Design the rotating cutter of a size 32 meat grinder, 300 a year. It shears meat against a perforated plate hardened to 55 HRC, which lies flat on its front face. The plate's holes lie between radii 15.75 and 44.25 mm.

A stud drives it by a square, 15.6 mm across flats and 21 mm across its rounded corners. Behind the square is a 36 mm collar that pushes the cutter against the plate. The square is 8 mm long and must not reach the plate. The surrounding bore is 90 mm.

It turns at 224 rpm, anticlockwise seen from the plate's side, with up to 230 N m. Meat must pass through it freely. It is washed daily and reground when blunt, and customers' own size 32 cutters have a 16 mm square.

The cutter has four arms and sweeps 89 mm, so it covers the outermost holes and clears the bore by 0.5 mm. It is 9.6 mm thick, which keeps the 8 mm square 1.6 mm off the plate.

Each arm is 14 mm wide with a 60° edge at the plate. Only a 3 mm land behind the edge touches; the rest falls away at 10°, which cuts rubbing and heat. The 30 mm hub runs on the plate inside the first ring of holes.

The 16 mm square has its corners toward the arms, where there is most metal behind them. Its corners are rounded to 1 mm and the arms' roots to 2 mm, against cracks in hardening. Each arm's bevel and relief end 16 mm from the axis in inner corners up to 5.5 mm deep. Left sharp, these could still start a crack, so both are cut with a 1 mm radius there before the cutter is hardened.

The material is 420 stainless at 55 HRC, the plate's hardness. The blank is laser-cut, hardened and ground flat.

The model, in FreeCAD:

```python
"""Knife."""

import math

import FreeCAD as App
import Part
from FreeCAD import Vector

KNIFE_D, KNIFE_T, KNIFE_HUB, KNIFE_BLADE, KNIFE_SQUARE, KNIFE_WEDGE, KNIFE_LAND, KNIFE_RELIEF = 89, 9.6, 30, 14, 16, 60, 3, 10
BEVEL_FROM = KNIFE_HUB / 2 + 1


def block(length, width):
    return Part.makeBox(length, width, KNIFE_T, Vector(-length / 2, -width / 2, -KNIFE_T))


def disc(diameter):
    return Part.makeCylinder(diameter / 2, KNIFE_T, Vector(0, 0, -KNIFE_T))


def upright_edges(shape):
    return [e for e in shape.Edges if e.BoundBox.ZLength > KNIFE_T / 2]


def knife_blank():
    star = (
        block(KNIFE_D, KNIFE_BLADE)
        .fuse(block(KNIFE_BLADE, KNIFE_D))
        .common(disc(KNIFE_D))
        .fuse(disc(KNIFE_HUB))
        .removeSplitter()
    )
    roots = [
        e for e in upright_edges(star)
        if math.hypot(e.CenterOfMass.x, e.CenterOfMass.y) < KNIFE_HUB / 2 + 1
    ]
    star = star.makeFillet(2, roots)
    square = block(KNIFE_SQUARE, KNIFE_SQUARE)
    square = square.makeFillet(1, upright_edges(square))
    square = square.rotated(Vector(0, 0, 0), Vector(0, 0, 1), 45)
    return star.cut(square)


def bevel_cutter(points):
    corners = [Vector(BEVEL_FROM, y, z) for y, z in points]
    profile = Part.Face(Part.makePolygon(corners + corners[:1]))
    cutter = profile.extrude(Vector(KNIFE_D / 2, 0, 0))
    sloping = [
        e for e in cutter.Edges
        if e.BoundBox.XMax < BEVEL_FROM + 0.01
        and e.BoundBox.YLength > 0.01
        and e.BoundBox.ZLength > 0.01
    ]
    return cutter.makeFillet(1, sloping)  # rounds the inner corners at the arm's root, against cracks in hardening


KNIFE_HEEL = (KNIFE_BLADE - KNIFE_LAND) * math.tan(math.radians(KNIFE_RELIEF))

run = KNIFE_T / math.tan(math.radians(KNIFE_WEDGE))
bevels = [
    bevel_cutter([(KNIFE_BLADE / 2, 0), (KNIFE_BLADE / 2 - run, -KNIFE_T), (KNIFE_BLADE / 2, -KNIFE_T)]),
    bevel_cutter([(KNIFE_BLADE / 2 - KNIFE_LAND, 0), (-KNIFE_BLADE / 2, 0), (-KNIFE_BLADE / 2, -KNIFE_HEEL)]),
]

knife = knife_blank()
for turn in range(0, 360, 90):
    for bevel in bevels:
        knife = knife.cut(bevel.rotated(Vector(0, 0, 0), Vector(0, 0, 1), turn))

result = knife.removeSplitter()
Part.show(result)
```
